Keep fingers off a 210 mm fan wheel whose inlet is exposed whenever a filter cover is opened. The guard is screwed over a flanged inlet ring of 244 mm outside diameter with a mouth about 200 mm wide, by three M4 screws on a 230 mm circle at 40°, 160° and 280°; the wheel begins about 62 mm behind it. It must pass 520 m³/h with a loss near 40 Pa, and stand a 30 N push from a finger at its weakest point. The air is pre-filtered and up to 85% humid; 600 guards are made a year.

Slots 8 mm wide stop a hand, and the wheel is too far behind them for a fingertip to reach.

I cut the guard flat from 2.66 mm steel DC01 by laser and zinc plate it. It is a 244 mm disc with eight ring-shaped slots, parted by 3 mm webs and crossed by six 6 mm spokes. Three spokes line up with the screws.

The open area is about 18,800 mm², so the air passes at 0.144 / 0.0188 = 7.7 m/s. Its dynamic pressure is 35 Pa, in line with the allowed loss.

The longest web runs about 84 mm between spokes. Treated as a straight beam held at both ends, 30 N gives 30 × 84 / 8 = 315 N mm on 3.54 mm³, or about 90 MPa. That is why the plate is thicker than flow or weight would ask.

The part in CadQuery (millimetres):

```python
"""Inlet guard."""

import math
import cadquery as cq

CHEEK = 2.66
CLEAR = {3: 3.4, 4: 4.5, 5: 5.5, 6: 6.6, 8: 9}  # ISO 273 medium
INLET_PCD = 230
INLET_TURN = 40
INLET_D, GUARD_EYE, GUARD_SLOT, GUARD_WEB, GUARD_RINGS, GUARD_SPOKES = 244, 10, 8, 3, 8, 6


def polar(r, degrees):
    return r * math.cos(math.radians(degrees)), r * math.sin(math.radians(degrees))


def bolt_circle(d, count, start=0):
    return [polar(d / 2, start + 360 * k / count) for k in range(count)]


INLET_SCREWS = bolt_circle(INLET_PCD, 3, INLET_TURN)


def make_inlet_guard():
    """Keeps fingers from the wheel while the lower cover is open; 30 N on its longest ring make 90 MPa."""
    sketch = cq.Sketch()
    for k in reversed(range(GUARD_RINGS)):
        inside = GUARD_EYE + k * (GUARD_SLOT + GUARD_WEB)
        sketch = sketch.circle(inside + GUARD_SLOT).circle(inside, mode="s")
    for k in range(GUARD_SPOKES // 2):
        sketch = sketch.rect(INLET_D, 2 * GUARD_WEB, angle=INLET_TURN + 360 * k / GUARD_SPOKES, mode="s")
    slots = cq.Workplane("XZ").placeSketch(sketch).extrude(CHEEK)

    return (
        cq.Workplane("XZ")
        .circle(INLET_D / 2)
        .extrude(CHEEK)
        .cut(slots)
        .pushPoints(INLET_SCREWS)
        .circle(CLEAR[4] / 2)
        .cutBlind(CHEEK)
    )


result = make_inlet_guard()
```
